In a coil winder's belt drive, this roller presses on the smooth back of a toothed belt and bows its return span inward. Distances are in mm, forward from the bracket that holds its stud.

- The belt is 19 wide, centred at 15, and runs at 7.6 m/s all day. Flanged pulleys on either side guide it.
- Its back should be bent less sharply than round those pulleys, which are 30 across.
- Two spans of 80 N, turned through 51°, load the roller with 2 × 80 × sin 25.7° = 69 N.
- It turns on two 608 bearings (8 x 22 x 7), at 5 to 12 and 17 to 24. A spacer 5 long and 12 across parts their inner rings, which stand still on the stud.
- The stud's head, 12 across, reaches from 24 to 26.
- One per machine, 150 a year.

A plain cylinder is enough, because the neighbouring pulleys already guide the belt. It is 36 across, so it bends the belt's back more gently than the 30 mm pulleys do, and 20 wide, which leaves 0.5 beyond the belt on each side.

It is turned from 6061, which keeps a part spinning at about 3,800 rpm light, and anodised so that the rubber runs on a hard skin.

A bearing seat is bored from each side. The outer rings turn with the roller, so the seats are 21.99 for a light press on 22. Between them a web 5 wide, bored to 19, gives each ring a shoulder. It is as wide as the spacer between the inner rings, so tightening the stud doesn't load the bearings sideways.

The belt's centre lies only 0.5 from the middle between the bearings, so they share the 69 N almost equally. The front seat is 1 deeper than its bearing, and the stud's head sits partly inside it.

The part in FreeCAD (millimetres):

```python
"""Jockey roller. The belt's back runs on it.

z starts at the back of the stud's bracket, which is 12 thick, so it is 12 more than the brief's distances.
"""

import FreeCAD as App
import Part
from FreeCAD import Vector

B608_OUTSIDE, B608_WIDE = 22, 7  # ISO 15
RING_W = 27
JOCKEY_D = 36
JOCKEY_T = 12
JOCKEY_SPACER_THICK = 5
JOCKEY_SPACERS_W = [JOCKEY_T + k * (JOCKEY_SPACER_THICK + B608_WIDE) for k in range(2)]
JOCKEY_BEARINGS_W = [w + JOCKEY_SPACER_THICK for w in JOCKEY_SPACERS_W]
SEAT_FIT = 0.01
SEAT_608 = B608_OUTSIDE - SEAT_FIT
SHOULDER_608 = 19
PULLEY_W = (RING_W - 10, RING_W + 10)
EDGE = 0.4


def rod(d, z0, z1):
    return Part.makeCylinder(d / 2, z1 - z0, Vector(0, 0, z0))


(back, face), (rear, front) = PULLEY_W, JOCKEY_BEARINGS_W
p = rod(JOCKEY_D, back, face)
p = p.makeChamfer(EDGE, [e for e in p.Edges if isinstance(e.Curve, Part.Circle)])
p = p.cut(rod(SHOULDER_608, back, face))
p = p.cut(rod(SEAT_608, back, rear + B608_WIDE))
p = p.cut(rod(SEAT_608, front, face))

result = p.removeSplitter()
Part.show(result)
```
